This is the rear half of the housing round a 12-channel pipette's pistons; it meets the front half at the plane y = 0, where that half has a tongue 1.1 mm long. Heights count from the tips' points, x from the swivel axis. It holds a floor plate (111 × 21.4 mm, heights 66.5 to 68.5) whose lugs end at y = 9.1 and take 2.2 mm tapping screws at x = ±45, height 63.3. The front half has screw pilots at x = ±16.5, height 129. A collar turns in the neck: spigot 15 mm, flange 20 mm at heights 129.6 to 131.2, with a 1 mm wave washer below. The flange pushes up with 132 N, shared by both halves. A 3 mm guide tube ends at x = 36, y = 6.6, height 130. The pistons' crossbar slides on it, pushed up by springs; its boss round the tube rises to height 128.1 in use, and the housing must stop it just above that when the head is off the handle. A 109 × 17.4 mm ejector moves through the bottom, and a 1 mm label covers the lower screws. The head is autoclaved at 121 °C; 5,000 a year.

Repeated steam at 121 °C and thin, tough walls point to PPSU. Moulding suits 5,000 a year, with the tool opening front to back, so every rib and boss points that way.

The wall is 1.4 mm. Two ledges reach in to y = 9.8, under and over the floor plate's edge. The lower one takes the plate's downward load along its length, not only at two screws. Bosses meet the lugs at y = 9.1.

At the neck, a block hollowed out to walls of 1 to 2 mm forms two bearings with 0.1 mm of radial play on the spigot. The upper lip takes the flange: 66 N on about 66 mm² is 1 MPa. A fork with a 3.1 mm slot steadies the guide tube's top. Its underside, at height 128.4, is also the crossbar's stop, 0.3 mm above the boss's highest place in use.

A rebate half the wall deep receives the front half's tongue. The label lies in a raised surround, flush with its rim, and three 2.3 mm holes take its pegs. The screw heads sink into 4.6 mm counterbores.

The part in build123d (millimetres):

```python
"""Head rear shell."""

from build123d import *

DRAFT = 1
PITCH = 9
FILL = 17
PILOT = 1.8
CLEAR = 2.4
SPOT_FACE = 4.6
HEAD_W, HEAD_Z0, HEAD_Z1, HEAD_ARCH, HEAD_R = 114.6, 55.2, 132.7, 2.2, 2.6
HEAD_HALF, HEAD_WALL, LEDGE_Y, LAP = 12.2, 1.4, 9.8, 1.1  # depths, and the lap of the shells' seams
BULGE_R, BULGE_Z0, NECK_Z = 14.6, 96, 133
LABEL_T, LABEL_Z, LABEL_Y = 1, 63.3, 12.3  # one on each face
LABEL_CORNERS = [(s * x, s * y, r) for s in (1, -1) for x, y, r in ((48, -3.5, 8), (52.6, 0, 2.2), (48, 3.5, 8))]  # x, y, radius
LABEL_PEGS, PEG_HOLE = (-38, 0, 38), 2.3
EJECTOR_L = 109
EJECTOR_HALF = 8.7
EJECTOR_Z1 = 61
FLOOR_Z0 = 66.5
FLOOR_Z1 = 68.5
BAR_Z = 105.6
GUIDE_D = 3
BUSH_Z1 = BAR_Z + 5.5
GUIDES = [(s * 4 * PITCH, s * 6.6) for s in (1, -1)]
FLOOR_SCREW_X = 5 * PITCH
FLOOR_SEAT = 10.4
LUG_Y1 = 9.1
HEAD_SCREW_X, HEAD_SCREW_Z, SEAT_Y = 16.5, 129, 10.3
SPIGOT_D = 15
SPIGOT_Z0 = 127.3
SWIVEL_D = 20
SWIVEL_Z0 = 129.6
SWIVEL_Z1 = 131.2
WAVE_H = 1
CUT = Mode.SUBTRACT


def across(y):
    """The sketch plane at depth y: X to the right, Z up, facing the front."""
    return Plane.XZ.offset(-y)


def revolved(*points, rounds=()):
    """A body of revolution about Z from (radius, height) corners; rounds are (corner's number, radius)."""
    with BuildPart() as body:
        with BuildSketch(Plane.XZ) as section:
            Polygon(*points, align=None)
            for corner, radius in rounds:
                fillet(section.vertices().sort_by_distance(points[corner])[0], radius)
        revolve(axis=Axis.Z)
    return body.part


def peg(start, end, d0, d1=None):
    """A round boss or hole from start to end, tapering from d0 to d1."""
    way = Vector(end) - Vector(start)
    plane = Plane(start, z_dir=way)
    return Solid.make_cone(d0 / 2, d1 / 2, way.length, plane) if d1 else Solid.make_cylinder(d0 / 2, way.length, plane)


def rib(x, z, width, height, y0, y1, draft=DRAFT):
    """A block that is width x height at depth y0 and narrows toward y1."""
    with BuildPart() as block:
        with BuildSketch(across(y0)), Locations((x, z)):
            Rectangle(width, height)
        extrude(amount=y0 - y1, taper=draft)
    return block.part


def head_outline(inset):
    x, z0, z1 = HEAD_W / 2 - inset, HEAD_Z0 + inset, HEAD_Z1 - inset
    with BuildSketch() as outline:
        with BuildLine():
            Polyline((-x, z1 - HEAD_ARCH), (-x, z0), (x, z0), (x, z1 - HEAD_ARCH))
            ThreePointArc((x, z1 - HEAD_ARCH), (0, z1), (-x, z1 - HEAD_ARCH))
        make_face()
        fillet(outline.vertices(), HEAD_R + 0.4 - inset)
    return outline.sketch


def head_seam(inset, y1, end=0):
    """The head's outline beside the neck, set in by inset, from the parting to depth y1; end lengthens it along the seam."""
    with BuildPart() as plate:
        with BuildSketch(Plane.XZ):
            add(head_outline(inset))
            with Locations((0, HEAD_Z1)):
                Rectangle(2 * (HEAD_SCREW_X + 4 - end), 2 * HEAD_Z1, mode=CUT)
            Rectangle(2 * HEAD_W, 2 * (EJECTOR_Z1 - end), mode=CUT)
        extrude(amount=-y1)
    return plate.part


def head_body(side, inset=0):
    """Half of the head, solid, with its faces set in by inset."""
    with BuildPart() as body:
        extrude(Plane.XZ * head_outline(inset), amount=-side * (HEAD_HALF - inset), taper=DRAFT)
        rim = body.faces().sort_by(Axis.Y)[-(side > 0)].edges()
        if inset:
            chamfer(rim, 0.7)
        else:
            fillet(rim, HEAD_R)
        foot = BULGE_Z0 + (6 if inset else -4)
        radius = lambda z: HEAD_HALF + (BULGE_R - HEAD_HALF) * (z - BULGE_Z0) / (NECK_Z - BULGE_Z0) - inset
        top = NECK_Z - 2 * inset
        bulge = revolved((0, foot - 1), (radius(foot), foot), (radius(top), top - 0.2), (0, top), rounds=[(2, 2.2 - inset)])
        add(bulge & Solid.make_box(40, 20, 60, Plane((-20, min(0, side * 20), 85))))
    return body.part


def head_mouths(side):
    """The openings for the ejector and for the collar's spigot, with flat seats for its flange and the wave washer."""
    r, seat, ledge = SPIGOT_D / 2 + 0.1, SWIVEL_D / 2 + 0.2, SWIVEL_Z0 - WAVE_H
    return [rib(0, HEAD_Z0, EJECTOR_L + 0.8, 6, -side, side * (EJECTOR_HALF + 0.3)),
            revolved((0, SPIGOT_Z0 - 1), (r, SPIGOT_Z0 - 1), (r, ledge - 0.4), (r + 0.4, ledge), (seat, ledge), (seat, SWIVEL_Z1), (r, SWIVEL_Z1), (r, NECK_Z + 2), (0, NECK_Z + 2))]


def head_counterbores(side):
    places = [(s * FLOOR_SCREW_X, FLOOR_SEAT, LABEL_Z) for s in (-1, 1)] + [(s * HEAD_SCREW_X, SEAT_Y, HEAD_SCREW_Z) for s in (-1, 1) if side > 0]
    return [peg((x, side * y, z), (x, side * 16, z), SPOT_FACE, SPOT_FACE + 0.2) for x, y, z in places]


def label_outline(grow=0):
    with BuildSketch() as outline:
        Polygon(*[corner[:2] for corner in LABEL_CORNERS], align=None)
        if grow:
            offset(amount=grow, kind=Kind.INTERSECTION)
        for x, y, radius in LABEL_CORNERS:
            fillet(outline.vertices().sort_by_distance((x, y))[0], radius + grow)
    return outline.sketch


side = 1

inner, ledge = side * (HEAD_HALF - HEAD_WALL + 0.4), SWIVEL_Z0 - WAVE_H
with BuildPart(mode=Mode.PRIVATE) as room:
    add(head_body(side, HEAD_WALL))
    pocket = rib(0, (ledge + SWIVEL_Z1) / 2, SWIVEL_D + 0.9, SWIVEL_Z1 - ledge - 0.2, -side, side * 15, 0.5)
    add(rib(0, SPIGOT_Z0 + 3, SWIVEL_D + 3.4, 6, side * 14, -side * 0.1, 0.5) - pocket, mode=CUT)  # the swivel's two bearings
    add([rib(0, FLOOR_Z0 - 0.6, HEAD_W, 1.2, inner, side * LEDGE_Y, 0), rib(0, FLOOR_Z1 + 0.9, HEAD_W, 1.5, inner, side * LEDGE_Y, 10)], mode=CUT)  # the floor plate's ledges
    x, y = GUIDES[side < 0]  # a fork holds the guide shaft's top, and stops the crossbar when the head is off
    shaft = peg((x, y, BUSH_Z1), (x, y, HEAD_Z1), GUIDE_D + 0.1) + rib(x, HEAD_Z1, GUIDE_D + 0.1, 20, y, 0, -5)
    add(rib(x, BUSH_Z1 + FILL + 1.8, 6.4, 3, inner, y - side * 2, 0.5) - shaft, mode=CUT)
    for s in (-1, 1):
        x = s * FLOOR_SCREW_X
        add(peg((x, inner, LABEL_Z), (x, side * LUG_Y1, LABEL_Z), 6.2), mode=CUT)
        x = s * HEAD_SCREW_X
        add(peg((x, inner, HEAD_SCREW_Z), (x, -side, HEAD_SCREW_Z), 5.1, 4.8), mode=CUT)
        if side > 0:
            add(peg((x, inner, HEAD_SCREW_Z), (x, SEAT_Y - 1.4, HEAD_SCREW_Z), 6.7), mode=CUT)
with BuildPart() as shell:
    add(head_body(side))
    for y, rim in ((HEAD_HALF, 1.7), (LABEL_Y + LABEL_T, 0.7)):
        with BuildSketch(across(side * y)), Locations((0, LABEL_Z)):
            add(label_outline(rim))
    loft()
    with BuildSketch(across(side * LABEL_Y)), Locations((0, LABEL_Z)):
        add(label_outline(0.25))
    extrude(amount=-side * 2, mode=CUT)
    add([room.part, *head_mouths(side), *head_counterbores(side)], mode=CUT)
    if side > 0:  # rebate and tongue
        add(head_seam(HEAD_WALL / 2, LAP + 0.2, 0.2), mode=CUT)
    else:
        add(head_seam(HEAD_WALL / 2 + 0.1, LAP) - head_seam(HEAD_WALL, LAP))
    add([peg((x, side * 10, LABEL_Z), (x, side * 13, LABEL_Z), PEG_HOLE) for x in LABEL_PEGS], mode=CUT)
    for s in (-1, 1):
        x = s * FLOOR_SCREW_X
        add(peg((x, side * 8, LABEL_Z), (x, side * 11, LABEL_Z), CLEAR), mode=CUT)
        x = s * HEAD_SCREW_X
        add(peg((x, 0, HEAD_SCREW_Z), (x, side * (SEAT_Y + 0.5), HEAD_SCREW_Z), *((CLEAR + 0.2, CLEAR) if side > 0 else (PILOT + 0.05, PILOT - 0.15))), mode=CUT)

result = shell.part
```
